- This crosspiece joins the two legs of a track idler's fork. A threaded rod pushes on it to tension the track.
- Datum: idler axle, x toward the rear.
- Legs: inner faces 59 mm apart, tails 22 mm high and centred on the axle's height, ending at x 108.
- Rod: M16, pointing rearward at axle height, midway between the legs. It is welded to the crosspiece, so that it can't turn with its nuts.
- Idler: 83 mm radius, so nothing may come forward of x 83.
- First roller: axis at x 133, 48 mm below. Its 70 mm treads start 22 mm each side of the middle; between them it is 44 mm in diameter.
- The fork moves 22 mm rearward to free the track and 15 mm forward to tighten it.
- Push: 9 kN, when the track drives in reverse at its peak.
- Abrasive, wet silt. 100 a year.

The bar has to be strong round the thread yet pass over a roller when the fork is slackened. It is laser cut from 20 mm stainless 304, tapped M16 and welded between the legs, leaving 5 mm to the idler.

Its ends are 22 mm high like the legs, so they pass 2 mm above the roller's treads. The middle grows to 36 mm, where the roller's waist leaves room: 8 mm remain below it.

That extra height is needed. With 9 kN at mid-span, the moment is 9,000 × 59 / 4 = 133 N m. Beside the thread, 36 − 16 = 20 mm of height remains, giving a section modulus of 1,333 mm³ and 100 MPa. A bar 22 mm high throughout would keep only 6 mm there and see 332 MPa, beyond this steel's yield. Sloping shoulders join the two heights within 20 mm of the middle.

The model, in CadQuery:

```python
"""Fork bar. The origin lies on the rod's axis, in the face toward the idler, 88 behind the idler's axle; x runs across the fork, y up and z toward the rear."""

import cadquery as cq

ROLLER_WAIST = 44
FORK_GAP = 59
FORK_TAIL_H = 22
FORK_BAR_T, FORK_BAR_H = 20, 36

half = [(-FORK_GAP / 2, FORK_TAIL_H / 2), (-ROLLER_WAIST / 2 + 2, FORK_TAIL_H / 2), (5 - FORK_BAR_H / 2, FORK_BAR_H / 2)]
half += [(-x, y) for x, y in half[::-1]]
bar = (
    cq.Workplane("XY")
    .polyline([(x, -y) for x, y in half] + half[::-1])
    .close()
    .circle(16 / 2)
    .extrude(FORK_BAR_T)
)

result = bar
```
